Four of these legs, 1200 a year, carry a hand-turned printing press of 152 kg on uneven workshop floors. Each bolts to the middle of a flat column face through 9 mm holes 45, 182 and 319 mm above the leg's underside, and stands on two levelling feet in line with those holes, whose M12 studs lie 50 and 495 mm out from the face and can rise 217 mm above the leg's underside. At worst two opposite outer feet, 1190 mm apart, bear the whole press and a 150 N push 1115 mm from the column's centre, which puts 1641 N / 2 + 167 N m / 1.19 m = 960 N up on one outer foot.

The outer foot bends the leg by 960 N x 0.495 m = 475 N m at the column, so the leg is a triangle that is deepest there, 340 mm. Its top and bottom bolts, 274 mm apart, then share a couple of 1.7 kN.

It is laser cut from 4 mm S235, folded and painted. The web stands on edge, with flanges along its back, sole and slope, all turned to one side. Back and sole are 46 mm wide with their holes on the middle line. That leaves 15 mm from hole centre to bend, enough for an M12 nut, which measures 10.4 mm to its corners.

The foot's push compresses the sloping edge, and a 30 mm flange keeps that edge from buckling. It stops 23 mm short of the outer stud, so the stud can rise past it. A long slot and three round holes take about 1.4 kg out of the web.

CAD program (build123d, mm):

```python
"""Leg. A pierced triangular web, flanged along its back, sole and slope.

x = 0 is the column's centre, 100 mm behind its face; z = 0 is the floor, 200 mm below the leg's underside.
"""

from math import radians, sin, tan
from build123d import *

THICK = 4
HEAVY = 6
BEND_R = {THICK: 4, HEAVY: 8}  # inside
CLEAR = {8: 9, 10: 11, 12: 13.5}  # clearance holes
COLUMN = 100
COLUMN_Z = 215
LEG_Z, LEG_TOP, LEG_TIP, LEG_SLOPE, LEG_W = 200, 540, 620, 34, 46
LEG_BOLT_Z = (245, 382, 519)
RAFTER_ENDS, RAFTER_W = (565, 70), 30  # the flange on a leg's slope, from its toe
CHORD = 24  # the rails round a leg's openings
LEG_HOLES = ((207, 108), (295, 64), (352, 38))  # place, diameter
LEG_SLOT_X, LEG_SLOT_TOE, LEG_SLOT_SLOPE = 140, 432, 31
FOOT_X = (150, 595)
OUT = Rot(0, 90, 0)


def flange(start, end, up, height, t, corner=3):
    """A square edge flange of sheet t. It leaves the plate's outer face along start-end; seen from up, the plate lies to the left."""
    run, outer = Vector(end) - Vector(start), BEND_R[t] + t
    with BuildPart() as part:
        with BuildSketch():
            with Locations((0, outer)):
                Circle(outer)
                Circle(BEND_R[t], mode=Mode.SUBTRACT)
            Rectangle(outer, outer, align=Align.MIN, mode=Mode.INTERSECT)
            with Locations((BEND_R[t], outer)):
                Rectangle(t, height - outer, align=Align.MIN)
        extrude(amount=run.length)
        if corner:
            fillet(part.edges().filter_by(Axis.X).group_by(Axis.Y)[-1], corner)
    return Plane(end, x_dir=run.cross(Vector(up)), z_dir=-run) * part.part


slope, web = tan(radians(LEG_SLOPE)), -LEG_W / 2
back, sole, rail = COLUMN + 2 * THICK, LEG_Z + 2 * THICK, LEG_Z + CHORD
toe = sole + THICK
knee = LEG_TIP - (LEG_TOP - toe) / slope
slot_tip = LEG_TIP - (rail - toe) / slope - (CHORD + THICK) / sin(radians(LEG_SLOPE))
rafter = Pos(LEG_TIP, toe) * Rot(0, 0, -LEG_SLOPE)  # x runs down the slope to the toe
with BuildPart() as part:
    with BuildSketch(Plane.XZ.offset(-web)) as sketch:
        Polygon((back, sole), (LEG_TIP, sole), (LEG_TIP, toe), (knee, LEG_TOP), (back, LEG_TOP), align=None)
        Polygon((LEG_SLOT_TOE, rail), (slot_tip, rail), (LEG_SLOT_X, rail + (slot_tip - LEG_SLOT_X) * slope),
                (LEG_SLOT_X, rail + (LEG_SLOT_TOE - LEG_SLOT_X) * tan(radians(LEG_SLOT_SLOPE))), align=None, mode=Mode.SUBTRACT)
        fillet(sketch.face().inner_wires()[0].vertices(), 5)
        for x, d in LEG_HOLES:
            with Locations((x, rail + d / 2)):
                Circle(d / 2, mode=Mode.SUBTRACT)
    extrude(amount=-THICK)
    ends = [(Plane.XZ.offset(-web) * rafter * Pos(-along, 0)).position for along in RAFTER_ENDS]
    add(flange(*ends, (0, 1, 0), RAFTER_W, THICK))
    add(flange((LEG_TIP, web, sole), (back + 2 * THICK, web, sole), (0, 1, 0), LEG_W, THICK, 10))
    add(flange((back, web, COLUMN_Z), (back, web, LEG_TOP), (0, 1, 0), LEG_W, THICK))
    with Locations(*[(x, 0, LEG_Z + THICK) for x in FOOT_X]):
        Hole(CLEAR[12] / 2, THICK)
    with Locations(*[Pos(COLUMN + THICK, 0, z) * OUT for z in LEG_BOLT_Z]):
        Hole(CLEAR[8] / 2, THICK)

result = part.part
```
